In a linear carriage, this piece takes the load of two rows of 4 mm balls and passes it to one leg of a softer steel body, at 24,900 N a row in the worst case, shared by some 15 balls. Measured from the rail's centre plane and the mid-plane between the rows, ball centres lie 10 mm out and 3.1 mm to each side, and push at 45 degrees, outward and toward the mid-plane; the body offers a 90-degree V with its apex 16.2 out, its root rounded to a 1.7 mm radius and its mouth at 14.15, over a length of 65.6 mm between two end caps. Guide strips begin 3.4 mm from the mid-plane and hook behind the piece with 45-degree wedges, whose tips come to 2.2 mm from that plane at 14.1 out, a retaining web ends 9.7 out, balls arrive through 4.4 mm ways at both ends, and 100,000 pieces are needed a year.

Rolling contact at about 24,900 / 15 = 1,660 N a ball calls for through-hardened bearing steel, 100Cr6. The piece is milled from flat bar, hardened, tumbled, and ground on its flanks and tracks; a constant section suits all of that.

The tracks have a 2.08 mm radius, 0.52 of the ball's diameter. Their centres are shifted 0.057 mm each way from the balls', which sets the contact at 45 degrees. The force line then meets the opposite V flank 1.55 mm from the mid-plane, within the body's seat.

From 4 mm before each end the track falls away by 0.02 mm, so that a ball takes load gradually. The final 1.5 mm opens to 0.3 mm deep, a funnel wider than the 4.4 mm way it faces. At 65.4 mm the insert has 0.1 mm of play at each end. A flat back, with a shallow groove along it, gives a face to hold while the tracks are ground. Its two outer edges have a 0.2 mm bevel, so that the flanks alone bear: sharp edges would reach 0.002 mm into the root radius of the body's V. That radius ends 1.20 mm from the mid-plane; the bevelled piece bears from 1.29 mm out to the V's mouth at 2.05 mm.

CAD program (OpenSCAD, mm):

```openscad
// Raceway insert. The hardened raceway of one leg: two tracks in front, a 90 degree V behind. z = 0 lies between the rows.

$fn = 96;
eps = 0.01;

RAIL_W = 20;
PLAY = 0.1;
BALL_D = 4;
TRACK_R = 2.08;
CONTACT = 45;
ROW = 3.1;
LOAD_Y = RAIL_W / 2;
TRACK_SHIFT = (TRACK_R - BALL_D / 2) * cos(CONTACT);
BODY_L = 65.6;
V_APEX = 16.2;
INSERT_L = BODY_L - 2 * PLAY;
NOSE_Y = 9.8;
BACK_Y = 15.05;
INSERT_HALF = 3.3;
BACK_GROOVE = 0.4;
BACK_BEVEL = 0.2;  // keeps the back's outer edges off the root radius of the body's V
BEVEL_SHIFT = BACK_BEVEL * cos(45);
ENTRY_L = 4;  // the tracks fall away toward their ends
ENTRY_DEPTH = 0.02;
MOUTH_L = 1.5;  // and end in a funnel that is wider than the way it faces
MOUTH_DEPTH = 0.3;
TRACKS = [for (side = [-1, 1]) [LOAD_Y - TRACK_SHIFT, side * (ROW + TRACK_SHIFT)]];

// (y, z) of the upper half, from the groove in the back to the nose
half_section = [
    [BACK_Y - BACK_GROOVE, 0],
    [BACK_Y, BACK_GROOVE],
    [BACK_Y, V_APEX - BACK_Y - BACK_BEVEL],
    [BACK_Y - BEVEL_SHIFT, V_APEX - BACK_Y + BEVEL_SHIFT],
    [V_APEX - INSERT_HALF, INSERT_HALF],
    [NOSE_Y, INSERT_HALF]
];

// A ground ball track along x, as a cutter.
module track() {
    end = INSERT_L / 2;
    // (radius, x)
    half = [
        [TRACK_R, end - ENTRY_L],
        [TRACK_R + ENTRY_DEPTH, end - MOUTH_L],
        [TRACK_R + MOUTH_DEPTH, end],
        [TRACK_R + MOUTH_DEPTH, end + eps],
        [0, end + eps]
    ];
    rotate([0, 90, 0])
        rotate_extrude()
            polygon(concat(
                [for (i = [len(half) - 1 : -1 : 0]) [half[i][0], -half[i][1]]],
                half
            ));
}

module insert() {
    difference() {
        rotate([90, 0, 90])
            linear_extrude(INSERT_L, center = true)
                polygon(concat(
                    half_section,
                    [for (i = [len(half_section) - 1 : -1 : 1]) [half_section[i][0], -half_section[i][1]]]
                ));
        for (p = TRACKS)
            translate([0, p[0], p[1]])
                track();
    }
}

insert();
```
